A tape-guided cart has a steel deck, and its front tape sensor and a cable junction box must hang below it. This part hangs under the deck and gives both a mounting face.

Datum: the part's centre on the deck's underside, x forward, y across.
- Mounting face: level, 40 mm below the deck.
- Sensor bracket: two M4 screws at x = 26, y = ±60. The bracket's front face is at x = 50 and should be flush with this part.
- Junction box: two M4 screws at x = -22, y = ±69.
- Deck metal above it: x from -55 to 57.
- Castors swing outside y = ±110.
- Load: under 1 kg in all, with floor shocks.
- Dry indoor use; 60 a year.

The load is tiny, so the mounting face sets the size. A piece of 100 x 40 x 4 mm box section in S235 bridges the 40 mm drop by its own height, and its 100 mm width puts the front wall at x = 50, flush with the bracket. It needs only sawing, drilling and tapping, where a folded bracket would need a blank and several bends.

I cut it 160 mm long. That leaves 11 mm from the junction box's holes to the sawn ends and stays 30 mm inside the castors' sweep.

The four M4 holes are tapped straight into the lower wall. Its 4 mm give more than five turns of thread, enough for sensors, and no nuts have to be held inside the tube. The upper wall stays whole for welding. The beam is powder-coated with the chassis.

The part in FreeCAD (millimetres):

```python
"""Sensor beam. The origin is at the middle of its height, so the deck's underside lies at z = 20."""

import FreeCAD as App
import Part
from FreeCAD import Vector

SIDES = (-1, 1)
BEAM = (100, 40, 4)  # box section: wide, high, wall
BEAM_L = (520, 160)  # the second is this beam's length
BRACKET_SCREWS = (26, 60)
HUB_BOX_X = -22  # distribution box on a beam
HUB_BOX_SCREWS = 138


def pair(spacing, x):
    return [(x, s * spacing / 2) for s in SIDES]


def rounded_bar(wide, high, length, radius):
    """Bar along y, centred on the origin, with its long edges rounded."""
    bar = Part.makeBox(wide, length, high, Vector(-wide / 2, -length / 2, -high / 2))
    return bar.makeFillet(radius, [e for e in bar.Edges if e.BoundBox.YLength > length / 2])


def box_section(wide, high, wall, length):
    """Cold-formed hollow section, EN 10219."""
    outer = rounded_bar(wide, high, length, 2 * wall)
    inner = rounded_bar(wide - 2 * wall, high - 2 * wall, length, wall)
    return outer.cut(inner)


length = BEAM_L[1]

beam = box_section(*BEAM, length)

# in the lower wall
points = pair(2 * BRACKET_SCREWS[1], BRACKET_SCREWS[0]) + pair(HUB_BOX_SCREWS, HUB_BOX_X)
holes = [Part.makeCylinder(4 / 2, BEAM[2], Vector(x, y, -BEAM[1] / 2)) for x, y in points]
beam = beam.cut(holes)

result = beam
Part.show(result)
```
